This is the front end of a field robot's electrics cabinet: front and both flanks, rainproof, 40 a year. Datum: middle of the front face's lower edge; x to the robot's own left, y back, z up, mm.

- Outside width 850. Side walls join at y 520, the floor's underside at z 25.5.
- Chassis rails lie under the floor's edges from y 249 and carry it. Weldments hold 3 either way, so keep 5 clear of the rails' ends.
- A sloping hood rests on top, from z 523 at the front to 590 at y 298. Behind it, roof tape sits at z 590.
- Door gasket, centred at z 263: 698 by 402 inside, 722 by 426 outside.
- Each flank: a gearmotor flange, 142 square, passes at y 430, z 306. The gearmotor's body, 120 round, stays there, rises up to 13 as its chain is tightened, and has foam stuck round it to close the gap. An 80 mm fan at y 209, z 405, with two tapping screws, behind a rain hood welded to the flank. Stop button, 22, at y 26, z 108. Handle, two M5, at y 148, z 63 and 159.
- Right flank: signal lamp at y 32, z 195, with its lead through the middle and two M5, 20 above and below.
- M8 aerials: left at y 17, z 510; both flanks at y 46, z 515.

Front and flanks are one sheet of 1.5 mm DC01, laser cut flat with every opening and then folded twice. The two front corners, which take the most rain, are therefore bends of 3.2 mm inside radius and not seams. It is welded to its neighbours and powder coated.

The door opening is 694 by 398 mm, so the gasket has 2 mm of sheet inside its edge all round. The flanks' upper edges follow the hood's slope and then run level at 590 for the tape. Below the floor the sheet hangs down as a skirt that sheds water, cut away from y 244 to clear the chassis rails.

Each gearmotor opening is 148 mm wide and 152 mm high, 3 mm clear of the flange at the sides and below, and 7 mm above. A 148 mm square would pass the flange, but with the chain fully tightened it would leave only 1 mm above the gearmotor's body, which weldments 3 mm out can use up. The upper edge is therefore 4 mm higher, at z 384, and leaves 5 mm. The fans draw through seven slots in a 76 mm circle, cut in the sheet itself, which saves a separate grille. The remaining holes fit their buttons, screws and aerials.

The part in build123d (millimetres):

```python
"""Front shell. Its origin is the brief's datum; the constants count from the machine's middle, 1120 behind it, and from the ground, 995 below it."""

import math
from build123d import *

SKIN = 1.52
CLEAR = {3: 3.4, 4: 4.5, 5: 5.5, 6: 6.6, 8: 9, 10: 11, 12: 13.5, 16: 17.5}
WHEELBASE = 1380
AXLE_Y = WHEELBASE / 2
DRIVE_Z = 1301
MOTOR_FLANGE = (142, 14)
MOTOR_HEADROOM = 4  # added above the gearmotor, whose body rises 13 as its chain is tightened
CAB_X = 425
FRAME_PLAY = 5
FLOOR_Z = 1020.5
RAIL_Y = 871
AIR_HOOD_Y = -911
CAB_Y, SEAM_Y, SKIRT_Z, EAVE_Z, ROOF_Z, CREASE_Y, CORNER_R = 1120, 600, 995, 1518, 1588, 810, 3.2
ROOF_SLOPE = math.degrees(math.atan2(ROOF_Z - EAVE_Z, CAB_Y - CREASE_Y))
SEAL_GAP = 3
LAND_Z = ROOF_Z - SEAL_GAP
DOOR = (730, 434)
DOOR_Z = 1258
DOOR_LAP = 18
BUTTON_D = 22
STOP_AT, LAMP_AT, LAMP_SCREWS = (1094, 1103), (1088, 1190), [(0, -20), (0, 20)]
FRONT_AERIALS = [(1103, 1505), (1074, 1510)]
FAN_Z, FAN_SCREWS, FAN_GRILLE = 1400, [(-35.75, -35.75), (35.75, 35.75)], (76, 7, 10)  # grille: diameter, slot, pitch
PULL_Y, PULL_Z, PULL_SPAN = (-972, 570), 1106, 96  # the cabinet's handles
WAYS = {"+X": ((0, 1, 0), (1, 0, 0)), "-X": ((0, -1, 0), (-1, 0, 0)), "+Y": ((-1, 0, 0), (0, 1, 0)),
        "-Y": ((1, 0, 0), (0, -1, 0)), "+Z": ((1, 0, 0), (0, 0, 1)), "-Z": ((1, 0, 0), (0, 0, -1))}


def facing(way, x=0, y=0, z=0, turn=0):
    """A place whose z points that way; on an upright face its y points up."""
    return Plane((x, y, z), *WAYS[way]).location * Rot(0, 0, turn)


def outline(points):
    """A face through (x, y) corners; a third number rounds that corner."""
    face = Face(Wire.make_polygon([p[:2] for p in points]))
    for x, y, *radius in points:
        if radius:
            face = face.fillet_2d(radius[0], [face.vertices().sort_by_distance((x, y, 0))[0]])
    return face


def folded(points, t, r):
    """The section of a bent sheet: one face runs through the points, the metal lies to its left."""
    path = [Vector(*p) for p in points]
    left = [(b - a).normalized().rotate(Axis.Z, 90) for a, b in zip(path, path[1:])]
    near, far = [points[0]], [tuple(path[0] + left[0] * t)[:2]]
    for p, a, b in zip(path[1:], left, left[1:]):
        outside = a.cross(b).Z > 0
        near.append((p.X, p.Y, r + t * outside))
        far.append((*tuple(p + (a + b) * (t / (1 + a.dot(b))))[:2], r + t * (not outside)))
    return outline([*near, points[-1], tuple(path[-1] + left[-1] * t)[:2], *far[::-1]])


def end_shell(side_holes):
    """An end of the cabinet, looking toward -y. side_holes: side, distance from the machine's middle, height and diameter."""
    deep, high, eave = CAB_Y - SEAM_Y, ROOF_Z - SKIRT_Z, EAVE_Z - SKIRT_Z
    with BuildPart() as shell:
        extrude(folded([(-CAB_X, deep), (-CAB_X, 0), (CAB_X, 0), (CAB_X, deep)], SKIN, CORNER_R), LAND_Z - SKIRT_Z, (0, 0, 1))
        with BuildSketch(Plane.YZ):
            Polygon((0, eave), (10, eave), (10, eave + 10 * math.tan(math.radians(ROOF_SLOPE))), (CAB_Y - CREASE_Y, high), (0, high), align=None)
            with Locations((CAB_Y - RAIL_Y - FRAME_PLAY, 0)):
                Rectangle(deep, FLOOR_Z - SKIRT_Z, align=(Align.MIN, Align.MIN))
            with Locations((CAB_Y - AXLE_Y, DRIVE_Z - SKIRT_Z + MOTOR_HEADROOM / 2)):
                RectangleRounded(MOTOR_FLANGE[0] + 6, MOTOR_FLANGE[0] + 6 + MOTOR_HEADROOM, 8)  # the gearmotor passes
        extrude(amount=CAB_X, both=True, mode=Mode.SUBTRACT)
        with BuildSketch(facing("-Y", z=DOOR_Z - SKIRT_Z)):
            RectangleRounded(DOOR[0] - 2 * DOOR_LAP, DOOR[1] - 2 * DOOR_LAP, 8)
        extrude(amount=-SKIN, mode=Mode.SUBTRACT)
        for side, y, z, d in [(-1, *STOP_AT, BUTTON_D + 0.3), (1, *STOP_AT, BUTTON_D + 0.3), *side_holes]:
            with Locations(facing("+X", side * CAB_X, CAB_Y - y, z - SKIRT_Z)):
                Hole(d / 2, 2 * SKIN)
    return shell.part


def lamp_holes(side):
    return [(side, *LAMP_AT, 10), *[(side, LAMP_AT[0], LAMP_AT[1] + z, CLEAR[5]) for _, z in LAMP_SCREWS]]


fan_screws = [(side, -AIR_HOOD_Y + side * y, FAN_Z + z, 3.3) for side in (-1, 1) for y, z in FAN_SCREWS]
pull_screws = [(side, -PULL_Y[0], PULL_Z + s * PULL_SPAN / 2, CLEAR[5]) for side in (-1, 1) for s in (-1, 1)]
bent = end_shell([*lamp_holes(-1), *[(1, y, z, 8.3) for y, z in FRONT_AERIALS], (-1, *FRONT_AERIALS[1], 8.3), *fan_screws, *pull_screws])
d, slot, pitch = FAN_GRILLE
with BuildPart() as shell:
    add(bent)
    with BuildSketch(Plane.YZ):
        for z in [k * pitch for k in range(-3, 4)]:
            with Locations((CAB_Y + AIR_HOOD_Y, FAN_Z - SKIRT_Z + z)):
                SlotOverall(round(math.sqrt(d ** 2 - 4 * z ** 2)), slot)
    extrude(amount=CAB_X, both=True, mode=Mode.SUBTRACT)

result = shell.part
```
